- Purpose: shuts the service opening in the front of a robot's column. z counts from the foot, x across, y from the base axis.
- Column front: flat at y = 216. Its edges run from x = -126 and 77 at z = 350 to x = -219 and 50 at z = 765.
- Below z = 342 the metal turns forward at 45° for 28 mm. Over that length its edges run from x = -125 and 78 to x = -118 and 79.
- Shoulder boss: 87 mm radius about x = -150, z = 860. It stands forward of the cover.
- M4 threads: (-137, 455), (57, 455), (-169, 600), (48, 600), (-201, 745), (38, 745), and two on the 45° face at x = -106 and 62, 13 mm up from its lower edge.
- The upper arm swings past with its back at y = 208. It turns about the boss's centre and reaches 433 mm from it, so it stays above z = 427.
- White, flame-retardant, removable for wiring work. 400 a year.

There are 8 mm between the column and the swinging arm, and the screw heads must fit in them too. A flat 3 mm sheet leaves 5 mm, and M4 button heads, 2.2 mm high, leave 2.8.

The shape has a single straight bend, so I cut it from white ABS V0 sheet and bend it hot over a form. That needs no mould. The bend is 45° with an 8 mm inside radius, and the short lip below it lies on the sloping face and covers the corner where dirt would gather.

The edge stays at least 3 mm inside the metal's outline, so a small error in the casting doesn't show as an overhang. On the lip's left side a straight edge at x = -123 would miss this: the metal draws in there, and the sheet would stand out by up to 3.5 mm. So that edge comes in to x = -120 above the bend, crosses the bend straight, and slants on to x = -116 near its lower end. Round the shoulder boss the sheet is cut at 88 mm radius, 1 mm clear. To the right of the boss this cut alone would leave a sharp 15° point at x = -78, z = 910, which is 200 mm from the nearest thread in the brief and could lift into the arm's way. So the point is cut off at x = -65 and rounded to 5 mm radius, and a ninth screw at (-45, 868) holds the sheet 30 mm from its end. I ask the column's designer for that M4 thread, 9 mm deep; it lies on the column's front, 14 mm inside the edge. The holes are 5 mm for M4 screws, which takes up the spread of a hot bend.

The part in FreeCAD (millimetres):

```python
"""Column cover, drawn lying down: x is the brief's -z, y is the brief's x, and z = 0 is the column's front (the brief's y = 216), with z rising toward the arm."""

import math
import FreeCAD as App
import Part
from FreeCAD import Vector

SHOULDER_Z = 860
SHOULDER_OFFSET = 150
CRANK_TOP = 288
CRANK_KNEE = 50
CRANK_SLOPE = 13
FACET = 20
COLUMN_FACE = 216
COLUMN = [(-56, 287, 55), (0, 285.5, 55), (26, 287, 55), (-38, 765, 88), (-SHOULDER_OFFSET, SHOULDER_Z, 88)]
PANEL_T, PANEL_INSET, PANEL_BEND = 3, 3, 8
COLUMN_SCREWS = [(-137, 455), (57, 455), (-169, 600), (48, 600), (-201, 745), (38, 745), (-45, 868)]  # the last one holds the sheet's end beside the boss
FACET_SCREWS = [-106, 62]
UPPER_HUB_R = 87


def polar(radius, degrees):
    return Vector(radius * math.cos(math.radians(degrees)), radius * math.sin(math.radians(degrees)), 0)


def tangent_angle(a, b):
    """The direction from the centres to the common tangent of two circles, on the right going from a to b."""
    dx, dy = b[0] - a[0], b[1] - a[1]
    return math.degrees(math.atan2(dy, dx) - math.acos((a[2] - b[2]) / math.hypot(dx, dy)))


def rim(circle, degrees, inset):
    x, y, r = circle
    return Vector(x, y, 0) + polar(r - inset, degrees)


def allowance(angle, radius, k, thickness):
    return math.radians(abs(angle)) * (radius + k * thickness)


def folded(flat, thickness, start, angle, radius, k, low, high):
    """The legs and bend of a flat that is folded up across x. The bend reaches from y = low to y = high."""
    end = start + allowance(angle, radius, k, thickness)
    pivot = Vector(start, 0, thickness + radius)
    axis = Vector(0, -1, 0)

    leg = flat.common(Part.makeBox(start + 999, 1998, 1998, Vector(-999, -999, -999)))
    section = Part.Face(Part.makePolygon([
        Vector(start, low, 0),
        Vector(start, high, 0),
        Vector(start, high, thickness),
        Vector(start, low, thickness),
        Vector(start, low, 0),
    ]))
    bend = section.revolve(pivot, axis, angle)
    lip = flat.common(Part.makeBox(999 - end, 1998, 1998, Vector(end, -999, -999)))
    lip.translate(Vector(start - end, 0, 0))
    lip.rotate(pivot, axis, angle)
    return leg.fuse(bend).fuse(lip).removeSplitter()


FACET_Y = COLUMN_FACE - FACET
FACET_Z = CRANK_TOP + (FACET_Y - CRANK_KNEE) * math.tan(math.radians(CRANK_SLOPE))


def panel_bend(corner, angle):
    """Where a hot bend starts that lies in a hollow corner of the casting, and what it shortens the flat by."""
    setback = (PANEL_BEND + PANEL_T) * math.tan(math.radians(angle / 2))
    return corner - setback, 2 * setback - allowance(angle, PANEL_BEND, 0.5, PANEL_T)


def column_cover_flat():
    """x runs down the column."""
    corner = FACET_Z + FACET
    start, short = panel_bend(-corner, 45)
    toe = corner - FACET * math.sqrt(2) + short
    clear = UPPER_HUB_R + 1

    # The column's sides, and its slope beside the shoulder
    right = tangent_angle(COLUMN[2], COLUMN[3])
    slope = tangent_angle(COLUMN[3], COLUMN[4])
    left = tangent_angle(COLUMN[4], COLUMN[0])
    right_top = rim(COLUMN[3], right, PANEL_INSET)
    slope_foot = rim(COLUMN[3], slope, PANEL_INSET)
    left_foot = rim(COLUMN[0], left, PANEL_INSET)

    def left_x(y):
        return left_foot.x - (y - left_foot.y) * math.tan(math.radians(left))

    a = left_x(corner + 20)
    b = right_top.x - (corner + 20 - right_top.y) * math.tan(math.radians(right))

    # Clear of the shoulder's boss
    boss = Vector(-SHOULDER_OFFSET, SHOULDER_Z, 0)
    boss_foot = boss - Vector(0, clear, 0)
    shoulder = Vector(left_x(boss_foot.y), boss_foot.y, 0)
    point_x = clear - 3 - SHOULDER_OFFSET  # cut off beside the boss, which leaves a corner that can be rounded
    point = Vector(point_x, slope_foot.y - (point_x - slope_foot.x) / math.tan(math.radians(slope)), 0)
    boss_side = Vector(point_x, SHOULDER_Z + math.sqrt(clear ** 2 - (point_x - boss.x) ** 2), 0)

    # The left edge draws in with the metal, but crosses the bend straight
    lip = [(a, corner + 20), (a + 6, corner + 6), (a + 6, corner - 4), (a + 10, toe + 8), (a + 15, toe + 3), (b - 5, toe + 3), (b, toe + 8), (b, corner + 20)]
    lip = [Vector(x, y, 0) for x, y in lip]

    path = [shoulder] + lip + [right_top]
    edges = [Part.LineSegment(p, q).toShape() for p, q in zip(path, path[1:])]
    edges += [
        Part.Arc(right_top, rim(COLUMN[3], (right + slope) / 2, PANEL_INSET), slope_foot).toShape(),
        Part.LineSegment(slope_foot, point).toShape(),
        Part.LineSegment(point, boss_side).toShape(),
        Part.Arc(boss_side, boss + polar(clear, -45), boss_foot).toShape(),
        Part.LineSegment(boss_foot, shoulder).toShape(),
    ]
    sheet = Part.Face(Part.Wire(edges)).extrude(Vector(0, 0, PANEL_T))

    middle = Vector(0, 0, PANEL_T / 2)
    rounded = [e for e in sheet.Edges if any((e.CenterOfMass - v - middle).Length < 0.01 for v in (shoulder, point))]
    sheet = sheet.makeFillet(5, rounded)

    screws = COLUMN_SCREWS + [(x, toe + 13) for x in FACET_SCREWS]
    sheet = sheet.cut([Part.makeCylinder(5 / 2, PANEL_T + 2, Vector(x, y, -1)) for x, y in screws])
    sheet.rotate(Vector(0, 0, 0), Vector(0, 0, 1), 90)
    return sheet, start, a + 6, b


flat, start, low, high = column_cover_flat()
result = folded(flat, PANEL_T, start, 45, PANEL_BEND, 0.5, low, high)
Part.show(result)
```
